A 3 mm sheet cover closes the back of a robot's elbow to IP54, and needs a seal in the 1 mm gap under it. Measured from the forearm's roll axis, the cover is round with radius 56, flattened at 54.5 on one side, and has a box 84 mm wide that rises to 91. The housing's rim is 10 mm wide or more; across the top the seal meets only the 3 mm edge of a lid. M3 screws stand on Ø102 at 25, 155, 235 and 305°, and at 65 high, 36.5 to each side. Each has a Ø6 steel spacer that sets the gap. The cover comes off for service. 300 a year.

Few screws hold a thin cover here, so the seal must push back gently or the sheet will bow between them. I use soft closed-cell silicone foam, 1.5 mm thick, which the spacers let the cover squeeze by a third. At about 50 kPa a band 6 mm wide pushes with only 0.3 N per mm.

The band follows the cover's outline, flat side included. At 6 mm it lies well inside the 10 mm rim, and along the top it covers the lid's 3 mm edge with some to spare.

At each screw the band widens into a lobe of radius 6.5 with a Ø6 hole. The hole holds the spacer in place during fitting, and at least 2 mm of foam remains round it. The gasket is laser-cut in one piece from self-adhesive sheet, so there are no joints to leak. It stays on the cover when that comes off.

The part in build123d (millimetres):

```python
"""Rear gasket. Its x and y are the elbow's y and z: the forearm's roll axis is at x = 0, y = 80, and the flat side is on +x. The adhesive face, toward the cover, is at z = 1.5."""

import math
from collections import namedtuple
from build123d import *

ELBOW_OFFSET = 80
PX, NX, PY, NY, PZ, NZ = (Vector(v) for v in ((1, 0, 0), (-1, 0, 0), (0, 1, 0), (0, -1, 0), (0, 0, 1), (0, 0, -1)))
GASKET = 1
FOAM, FOAM_BAND, SPACERS = 1.5, 6, {3: 6, 4: 8}  # thin covers lie on a band of soft foam, squeezed a third; a shim ring of this diameter at each screw keeps the gap
PITCH = {3: 0.5, 4: 0.7, 5: 0.8, 6: 1, 8: 1.25, 10: 1.5, 12: 1, 16: 1.5, 20: 1.5}
CLEAR = {3: 3.4, 4: 4.5, 5: 5.5, 6: 6.6, 8: 9, 10: 11}
BARREL_R = 56
BARREL_REAR = 74
TOP_HALF = 42
TOP_Z = 167
LID_THICK = 3
BARREL_FLAT = 54.5


def frame(at, out):
    """The plane at a point whose z looks along out."""
    return Plane(Vector(at), x_dir=PY if abs(out.X) > 0.5 else PX, z_dir=out)


def polar(r, angle):
    return r * math.cos(math.radians(angle)), r * math.sin(math.radians(angle))


def ring(at, out, pcd, n, start=0):
    """Points on a bolt circle; n is a count or a list of angles."""
    angles = [start + 360 * k / n for k in range(n)] if isinstance(n, int) else n
    return [frame(at, out).from_local_coords(polar(pcd / 2, a)) for a in angles]


def polygon(*points, radius=0):
    with BuildSketch() as sketch:
        with BuildLine():
            Polyline(*points, close=True)
        make_face()
        if radius:
            fillet(sketch.vertices(), radius)
    face = sketch.sketch.face()
    return face if face.normal_at().Z > 0 else -face


def rectangle(x0, y0, x1, y1, radius=0):
    return polygon((x0, y0), (x1, y0), (x1, y1), (x0, y1), radius=radius)


def disc(x, y, r):
    return Face(Wire.make_circle(r, Plane((x, y, 0))))


def turned(*points, at=(0, 0, 0), out=PZ):
    """A solid of revolution from (radius, height) points."""
    with BuildPart() as part:
        revolve(Plane.XZ * polygon(*points), Axis.Z)
    return frame(at, out) * part.part


def rod(d, z0, z1, at=(0, 0, 0), out=PZ, bore=0):
    return turned((bore / 2, z0), (d / 2, z0), (d / 2, z1), (bore / 2, z1), at=at, out=out)


Cut = namedtuple("Cut", "name kind at out size depth m head cored side turn", defaults=(0, None, 0, None, 0))


def countersunk(name, at, out, m, depth):
    return Cut(name, "countersink", at, out, CLEAR[m], depth, m)


def drilled(name, at, out, d, depth):
    return Cut(name, "drill", at, out, d, depth)


def drill_depth(cut):
    """How deep a blind hole has its full drilled diameter."""
    return cut.depth + (2 * PITCH[cut.m] if cut.kind == "tap" else 1.5)


def cutter(cut):
    """What one feature takes away, with its mouth at the origin."""
    if cut.kind in ("recess", "face"):
        across, along, corner = cut.size
        with BuildPart() as tool:
            with BuildSketch():
                if 2 * corner >= min(across, along):
                    SlotOverall(max(across, along), min(across, along), rotation=90 * (along > across))
                elif corner:
                    RectangleRounded(across, along, corner)
                else:
                    Rectangle(across, along)
            extrude(amount=-cut.depth)
        return tool.part
    if cut.kind == "groove":
        r, width, angles = cut.size
        if not angles:
            return rod(2 * r + width, -cut.depth, 0, bore=2 * r - width)
        with BuildPart() as tool:
            with BuildSketch():
                SlotArc(Edge.make_circle(r, Plane.XY, *angles), width)
            extrude(amount=cut.depth, dir=NZ)
        return tool.part
    r, z = cut.size / 2, -cut.depth
    if cut.kind in ("tap", "ream"):
        wide, core, end = (cut.m / 2, r, -drill_depth(cut)) if cut.kind == "tap" else (r, r - 0.1, -drill_depth(cut))
        wall = [(wide, 0), (wide, z), (core, z), (core, end), (0, end - 0.364 * core)]
    elif cut.kind == "tap through":
        wall = [(cut.m / 2, 0), (cut.m / 2, z), (0, z)]
    elif cut.kind == "countersink":
        wall = [(1.12 * cut.m + 0.05, 0), (r, r - 1.12 * cut.m - 0.05), (r, z), (0, z)]
    elif cut.kind == "seat":
        wall = [(r + cut.head[0] * math.tan(math.radians(cut.head[1])), 0), (r, -cut.head[0]), (r, z), (0, z)]
    elif cut.kind == "ring":
        return rod(cut.size, z, 0, bore=cut.cored)
    elif cut.head:
        wall = [(cut.head[0] / 2, 0), (cut.head[0] / 2, -cut.head[1]), (r, -cut.head[1]), (r, z), (0, z)]
    else:
        wall = [(r, 0), (r, z), (0, z)]
    return turned((0, 0), *wall)


def machine(*cuts):
    """Takes the features out of the part that is being built."""
    for cut in cuts:
        tool = Rot(0, 0, cut.turn) * cutter(cut)
        add([frame(at, cut.out) * tool for at in cut.at], mode=Mode.SUBTRACT)


def sheet(outline, thickness, *cuts):
    """A flat piece on z = 0."""
    with BuildPart() as plate:
        extrude(outline, amount=thickness)
        machine(*cuts)
    return plate.part


def foam_gasket(outline, opening, screws, m, lobe=6.5):
    """A narrow band of soft foam, with a lobe round each screw that holds its spacer."""
    with BuildSketch() as window:
        add(opening)
        add([disc(p.X, p.Y, lobe) for p in screws], mode=Mode.SUBTRACT)
    return sheet(outline - window.faces().sort_by(SortBy.AREA)[-1], FOAM, drilled("spacers", [Vector(p.X, p.Y, FOAM) for p in screws], PZ, SPACERS[m], FOAM))


def flat(points, plane, z):
    """Points of a link, as the flat piece that lies on that plane has them."""
    return [Vector(*tuple(plane.to_local_coords(Vector(p)))[:2], z) for p in points]


def on_j4(x):
    return Vector(x, 0, ELBOW_OFFSET)


def elbow_section(r, half, top, floor=0):
    """The barrel with the box on it and the flat on its far side, in y and z."""
    with BuildSketch() as section:
        add([disc(0, ELBOW_OFFSET, r), rectangle(-half, ELBOW_OFFSET, half, top)])
        add(rectangle(-100, floor, r + BARREL_FLAT - BARREL_R, 200), mode=Mode.INTERSECT)
    return section.sketch.face()


REAR_RIM = 10
REAR_SCREWS = [*ring(on_j4(BARREL_REAR), PX, 2 * BARREL_R - REAR_RIM, (25, 155, 235, 305)), *[Vector(BARREL_REAR, side * (TOP_HALF - 5.5), TOP_Z - 22) for side in (1, -1)]]
REAR_FACE = frame((BARREL_REAR + GASKET, 0, 0), PX)
REAR_CUTS = [countersunk("screws", flat(REAR_SCREWS, REAR_FACE, LID_THICK), PZ, 3, LID_THICK)]

top = TOP_Z + GASKET + LID_THICK

result = foam_gasket(elbow_section(BARREL_R, TOP_HALF, top), elbow_section(BARREL_R - FOAM_BAND, TOP_HALF - FOAM_BAND, top - FOAM_BAND), REAR_CUTS[0].at, 3)
```
